Each finger joint of a hand prosthesis needs an axle: eight per hand, 2,400 a year.

Datum: the joint's mid-plane, distances along the axis to either side.
- Fork of glass-filled nylon: cheeks from 4.35 to 6.1 mm on both sides, bored 3.0 mm. Outside each cheek is a recess 8 mm across and 0.9 mm deep; nothing may stand out of it.
- Between the cheeks an acetal sleeve, bore 3.1 mm once it is pressed in, length 8.3 mm, turns on the axle. Two walls centred 3.3 mm from the mid-plane load it.
- Worst load, a knocked fingertip: 380 N across the axle, or 2 N m that twists the joint sideways.
- The axle goes in from one side and must not creep out over 300,000 movements.
- Wet, dusty, no oil.

With 190 N per side and 1.9 mm between the middles of wall and cheek, the pin bends with 361 N mm. The sideways twist gives about the same: 2,000 / 10.45 x 1.9 = 364 N mm. At 3 mm diameter that is up to 137 MPa; at 2 mm it would be over 400, too much for 303.

The shank measures 3.03 mm in a 3.0 mm bore, a press fit, and a knurl under the head grips the nylon. In the sleeve 0.07 mm of play remain, so the joint runs dry.

The head, 4.5 x 0.8 mm, stops the pin on the recess's floor and stays 0.1 mm below the surface. The shank is 12.9 mm long: it passes both cheeks and ends 0.2 mm below the mouth of the far recess. A 0.3 mm chamfer starts it in the bore.

It is turned from bar. 303 cuts freely and resists rust.

CAD program (OpenSCAD, mm):

```openscad
// Pivot pin. Knurled under its head. The knurl is left plain here, like a thread.
// Z = 0 is the head's underside, 6.1 mm from the joint's mid-plane; the shank points down, through the joint

$fn = 96;

finger_width = 14;
recess_depth = 0.9;
pivot_d = 3;
pivot_press = 0.03;
pivot_head_d = 4.5;
pivot_head = 0.8;
pivot_length = finger_width - recess_depth - 0.2;
pivot_chamfer = 0.3;

module pivot_pin() {
    shank_r = (pivot_d + pivot_press) / 2;
    head_r = pivot_head_d / 2;

    rotate_extrude()
        polygon([
            [0, -pivot_length],
            [shank_r - pivot_chamfer, -pivot_length],
            [shank_r, -pivot_length + pivot_chamfer],
            [shank_r, 0],
            [head_r, 0],
            [head_r, pivot_head - pivot_chamfer],
            [head_r - pivot_chamfer, pivot_head],
            [0, pivot_head]
        ]);
}

pivot_pin();
```
